This arm swings a robot's compartment door. A friction clutch on the gearmotor's shaft grips it, and a link takes over at the other end.

Measured from the shaft along the arm: the clutch has a 14 mm spigot and two friction rings of 28 mm outside diameter, one on each face. The link's shoulder screw, M4, stands at 90 mm. A reed switch above reads an 8 x 4 mm magnet at 32 mm. With the door open, the arm's edge rests on an 8 mm post centred 76 mm out and 12.3 mm to one side. The same piece serves left and right doors, so the post may be on either side.

A 2 mm key must reach the clutch's set screw, level with the arm's middle, from the side away from the link. The clutch slips at 1.9 N m at most, but a guest leaning on the open door puts 245 N across the link's end. We need 2,400 a year.

The worst load isn't the motor's. It is the guest, who bends the arm over the stop post: 245 N x 14 mm = 3.4 N m. There the arm is 16.6 mm wide and 5 thick, which gives 15 MPa. Aluminium 6061-T6 carries that easily.

The outline tapers from a 15 mm radius round the shaft, which backs the whole friction ring, to 7 mm round the link's screw. It is symmetrical, so either edge meets a post and one piece fits both hands.

The blank is laser-cut. A jig then guides the finer work: the 14 mm bore is reamed to H7, so that the arm turns true on the spigot when the clutch slips, and the M4 thread is tapped. An 8.1 mm hole takes the magnet, glued flush with the upper face. A 3 mm cross hole through the hub's wall lets the key in. The 5 mm thickness leaves 1 mm of metal above and below it.

The model, in build123d:

```python
"""Crank."""

import math
from functools import cache
from build123d import *

UP = (Align.CENTER, Align.CENTER, Align.MIN)
LEAD_IN = 0.5
CRANK = 90
CRANK_T, CRANK_HUB, CRANK_TIP, MAGNET, MAGNET_AT = 5, 15, 7, (8, 4), 32
SPIGOT_D = 14
KEY_HOLE = 3
MAGNET_HOLE = MAGNET[0] + 0.1


def sind(angle):
    return math.sin(math.radians(angle))


def cosd(angle):
    return math.cos(math.radians(angle))


def polar(radius, angle, about=(0, 0)):
    return (about[0] + radius * cosd(angle), about[1] + radius * sind(angle))


def holed(sketch, holes):
    """A sketch less round holes, given as (diameter, places)."""
    with BuildSketch() as pierced:
        add(sketch)
        for d, places in holes:
            with Locations(*places):
                Circle(d / 2, mode=Mode.SUBTRACT)
    return pierced.sketch


CRANK_LEAN = math.degrees(math.acos((CRANK_HUB - CRANK_TIP) / CRANK))


def crank_sketch():
    a, b = polar(CRANK_HUB, CRANK_LEAN), polar(CRANK_TIP, CRANK_LEAN, (CRANK, 0))
    with BuildSketch() as sketch:
        with BuildLine():
            ThreePointArc(a, (-CRANK_HUB, 0), (a[0], -a[1]))
            Line((a[0], -a[1]), (b[0], -b[1]))
            ThreePointArc((b[0], -b[1]), (CRANK + CRANK_TIP, 0), b)
            Line(b, a)
        make_face()
    return sketch.sketch


@cache
def make_crank():
    with BuildPart() as crank:
        with BuildSketch():
            add(holed(crank_sketch(), [(MAGNET_HOLE, [(MAGNET_AT, 0)]), (4, [(CRANK, 0)])]))
        extrude(amount=CRANK_T)
        with Locations((0, 0, CRANK_T)):
            CounterSinkHole(SPIGOT_D / 2, SPIGOT_D / 2 + LEAD_IN, counter_sink_angle=90)  # H7 on the clutch hub
        with Locations(Location((0, 0, CRANK_T / 2), (0, -90, 0))):  # lets a key reach the hub's set screw
            Cylinder(KEY_HOLE / 2, CRANK_HUB, align=UP, mode=Mode.SUBTRACT)
    return crank.part


result = make_crank()
```
